This is the last length of a toy robot finger, and it carries the cap that closes the fingertip. Measured from the last joint, it runs on at 0 into the length below through a strip 14 mm wide and 0.8 mm thick, its skin 5.5 mm behind the axis, and bends there by up to 70° and springs back. The cap's shoulder, 15 mm across, sits at 11.5 mm. From it a plug 12.2 mm across, with five ribs that reach 12.8 mm, points 4.7 mm back into the part. Two skirts surround the plug: one 1.8 mm long, more than 3.5 mm in front of the axis, and one 4.3 mm long, more than 3.6 mm behind it. A child presses the cap in by hand; it must not turn or drop out before the line is tied. The line then draws it inward with up to 40 N. We need 250,000 a year for indoor play.

The joint asks for a strip that bends by 70° and recovers, at a strain of about 0.4 × 1.22 / 5 = 10%. TPU of 55 to 60 Shore D should do that, and the tip is injection moulded in one piece with the length below.

The end is a 15 mm tube with a 12.4 mm bore, so the cap's ribs are 0.4 mm tight. Over the last 4.7 mm it is shut on the palm side and open to the back. It therefore springs apart like a pair of jaws as the plug goes in, and the mould needs no long core. The opening also takes the cap's long skirt.

On the palm side the wall stops 1.8 mm short, for the other skirt. The side walls run on as two ears between the skirts, which hold the cap at two heights and keep it from turning. Toward the joint the round back is pinched flat, and the flank leans by 35°, half of the bend.

The model, in FreeCAD:

```python
"""Tube tip, cut from the whole finger tube.

z runs from the root end of that tube, so the last joint, the brief's 0, lies at z = 86.5; y points toward the palm side.
"""

import math
import FreeCAD as App
import Part
from FreeCAD import Vector

DRAFT = 1
SHUT_OFF = 3  # slope of faces at which one mould half slides past the other
TUBE_R, BORE_R = 7.5, 6.2
ROOT_L, LINK_L = 34.5, 26
TIP_L = 11.5
HINGES = [ROOT_L + k * LINK_L for k in range(3)]
TUBE_L = HINGES[-1] + TIP_L
SHOULDER = 3.5  # the side walls end this far from the axis wherever the tube is open
HINGE_Y = -5.5  # the skin of the web, where the planes of a notch's two flanks meet
WEB_W = 14
WEB_T, WEB_CAMBER = 0.8, 0.2
CREASE = 54  # degrees from the middle of the back at which the pinch's two creases run out
PINCH = [  # distance from the hinge; the shares by which the back has sunk and its creases have spread
    (0, 1, 1), (1.5, 0.78, 0.66), (3, 0.5, 0.4), (4.5, 0.26, 0.2), (6.5, 0.06, 0.04), (8.5, 0, 0),
]
NOTCH_ANGLE, NOTCH_TOP = 70, SHOULDER + 1  # the angle between its flanks, and how far they run out
NOTCH_Y, NOTCH_L, NOTCH_R = -4.6, 5, 1.5  # the round bottom of a notch
TIP_BAND = (HINGES[-1] + 6.8, TUBE_L)
EAR_L = 1.8  # the side walls run on beyond the tip's band, as tenons for the cap


def tan(angle):
    return math.tan(math.radians(angle))


def prism(points, half):
    """A (y, z) outline extruded across x, half to each side."""
    corners = [Vector(-half, y, z) for y, z in points]
    outline = Part.makePolygon(corners + corners[:1])
    return Part.Face(outline).extrude(Vector(2 * half, 0, 0))


def arch(r, y, foot, z0, z1):
    """A bar along z: a half round of radius r about y, on legs that spread by the draft until they reach foot."""
    way = math.copysign(1, y - foot)
    spread = r + abs(y - foot) * tan(DRAFT)
    a, b = Vector(-r, y, z0), Vector(r, y, z0)
    c, d = Vector(spread, foot, z0), Vector(-spread, foot, z0)
    outline = Part.Wire([
        Part.Arc(a, Vector(0, y + way * r, z0), b).toShape(),
        Part.LineSegment(b, c).toShape(),
        Part.LineSegment(c, d).toShape(),
        Part.LineSegment(d, a).toShape(),
    ])
    return Part.Face(outline).extrude(Vector(0, 0, z1 - z0))


def notch(h, half):
    """A notch, open toward the palm side: round at the bottom, then mitred so that the flanks close face to face."""
    mitre = tan(NOTCH_ANGLE / 2)
    knee = (NOTCH_L / 2 + HINGE_Y * mitre - NOTCH_Y * tan(SHUT_OFF)) / (mitre - tan(SHUT_OFF))
    side = [(NOTCH_Y, NOTCH_L / 2)] + [(y, (y - HINGE_Y) * mitre) for y in (knee, NOTCH_TOP)]
    vee = prism([(y, h - z) for y, z in side] + [(y, h + z) for y, z in reversed(side)], half)
    bottom = [e for e in vee.Edges if abs(e.CenterOfMass.y - NOTCH_Y) < 1e-4 and e.Length > NOTCH_L + 1]
    return vee.makeFillet(NOTCH_R, bottom)


def pinched_section(z, sunk, spread, hollow):
    """The tube's outline near a hinge: a back that flattens between two creases. Hollow: its bore, opened toward the palm side."""
    angle = math.radians(CREASE)
    back = -TUBE_R + sunk * (HINGE_Y + TUBE_R)
    x = TUBE_R * math.sin(angle) * (1 - spread) + WEB_W / 2 * spread
    y = -TUBE_R * math.cos(angle) * (1 - sunk) + (HINGE_Y + WEB_CAMBER) * sunk
    r = BORE_R if hollow else TUBE_R
    if hollow:
        wall = (TUBE_R - BORE_R) * (1 - sunk) + WEB_T * sunk
        x, y, back = x * BORE_R / TUBE_R, y * (back + wall) / back, back + wall
    mouth = r + (TUBE_R + 1) * tan(DRAFT)

    # the side arcs leave (r, 0) along y, so their centres lie on the x axis
    centre = (r * r - x * x - y * y) / (2 * (r - x))
    half_turn = math.atan2(y, x - centre) / 2
    mid_x = centre + (r - centre) * math.cos(half_turn)
    mid_y = (r - centre) * math.sin(half_turn)

    left, right = Vector(-r, 0, z), Vector(r, 0, z)
    crease_l, crease_r = Vector(-x, y, z), Vector(x, y, z)
    edges = [
        Part.Arc(crease_l, Vector(0, back, z), crease_r).toShape(),
        Part.Arc(crease_r, Vector(mid_x, mid_y, z), right).toShape(),
    ]
    if hollow:
        points = [right, Vector(mouth, TUBE_R + 1, z), Vector(-mouth, TUBE_R + 1, z), left]
        edges += [Part.LineSegment(p, q).toShape() for p, q in zip(points, points[1:])]
    else:
        edges.append(Part.Arc(right, Vector(0, r, z), left).toShape())
    edges.append(Part.Arc(left, Vector(-mid_x, mid_y, z), crease_l).toShape())
    return Part.Wire(edges)


def pinch(h, hollow):
    """The tube's outside, or its bore opened toward the palm side, from the hinge to where it is round."""
    sections = [pinched_section(h + z, sunk, spread, hollow) for z, sunk, spread in PINCH]
    return Part.makeLoft(sections, True, False, False, 8)


def band():
    """The stretch in which the tube is shut on the palm side and open to the back."""
    r, slope, top = TUBE_R + 2, tan(SHUT_OFF), TIP_BAND[1] + 3
    return prism([(-r, TIP_BAND[0] + (BORE_R - r) * slope), (r, TIP_BAND[0] + (BORE_R + r) * slope), (r, top), (-r, top)], 12)


def beyond_shoulder(way):
    """All that lies past the side walls' edges, on the palm side (1) or the back (-1)."""
    y = SHOULDER if way > 0 else -TUBE_R - 1
    return Part.makeBox(2 * TUBE_R + 4, TUBE_R + 1 - SHOULDER, TIP_L + 2, Vector(-TUBE_R - 2, y, HINGES[-1] - 1))


def tube_rooms():
    """The bore in two stretches: behind the band it is open to the back, before the band to the palm side."""
    back = arch(BORE_R, 0, -TUBE_R - 1, HINGES[-1] - 1, TUBE_L + 1).fuse(beyond_shoulder(-1)).common(band())
    front = pinch(HINGES[-1], True).fuse(beyond_shoulder(1)).cut(band())
    return back, front


def tube_end():
    """A prism that gives the end its slope, and the tip its two ears."""
    r, slope, lean = TUBE_R + 2, tan(SHUT_OFF), tan(DRAFT)
    foot = HINGES[-1] - 1
    return prism([(-r, foot), (r, foot), (r, TUBE_L - EAR_L - (r - SHOULDER) * slope), (SHOULDER, TUBE_L - EAR_L),
                  (SHOULDER, TUBE_L - SHOULDER * slope), (0, TUBE_L), (-r, TUBE_L - r * lean)], r)


z0 = HINGES[2]
z1 = TUBE_L + 1

# the round stretch has its seam in the middle of the back, where the tube is open
round_z = z0 + PINCH[-1][0]
round_end = Part.makeCylinder(TUBE_R, z1 - round_z, Vector(0, 0, round_z)).rotated(Vector(0, 0, 0), Vector(0, 0, 1), -90)

tip = pinch(z0, False).fuse(round_end)
tip = tip.common(tube_end())
for room in (*tube_rooms(), notch(z0, TUBE_R + 1)):
    tip = tip.cut(room)

result = tip
Part.show(result)
```
